Clippings leave a mower deck at the rear and should drop to the ground there, not fly out behind. Please design what hangs across the opening.

It is fixed to the deck's upright rear lip, which is 834 mm wide. Five M6 bolts pass through the lip at 0, ±180 and ±360 mm from the middle; take their line as the datum. The lip ends 16 mm below the line, and the deck's top is 18 mm above it. A steel strip 24 mm high, centred on the line, clamps the part from behind. The deck's side walls end 38 mm below the line.

When the machine reverses, tussocks and stones push against it. It is always wet. Quantity: 200 a year.

It has to yield when the mower backs over a tussock and then hang straight again, which a steel plate wouldn't do. Natural rubber 4 mm thick does.

The sheet is 820 × 50 mm, 7 mm short of the lip at each end. Above the bolt line it rises 12 mm, level with the clamping strip. Below, it hangs 38 mm, level with the side walls, so it is no lower than the steel beside it. Of that, 22 mm is free below the lip and gives way forward.

Outline and five 6.6 mm holes are cut in one stroke with a steel-rule die, which is cheap enough for 200 a year. The corners have 3 mm radii.

CAD program (CadQuery, mm):

```python
"""Debris flap."""

import cadquery as cq

CLEAR = {4: 4.5, 5: 5.5, 6: 6.6, 8: 9, 10: 10.5, 12: 13}
SKIRT_BOTTOM_Z = 62
FLAP_T = 4
FLAP_HALF = 410
FLAP_ABOVE = 12
FLAP_BOTTOM_Z = SKIRT_BOTTOM_Z
FLAP_BOLT_Z = 100
FLAP_BOLTS_Y = (-360, -180, 0, 180, 360)

below = FLAP_BOLT_Z - FLAP_BOTTOM_Z
above = FLAP_ABOVE
t = FLAP_T

result = (
    cq.Workplane("XY")
    .moveTo(0, (above - below) / 2)
    .rect(2 * FLAP_HALF, above + below)
    .extrude(t)
    .edges("|Z")
    .fillet(3)
    .faces(">Z")
    .workplane(origin=(0, 0, t))
    .pushPoints([(y, 0) for y in FLAP_BOLTS_Y])
    .hole(CLEAR[6])
)
```
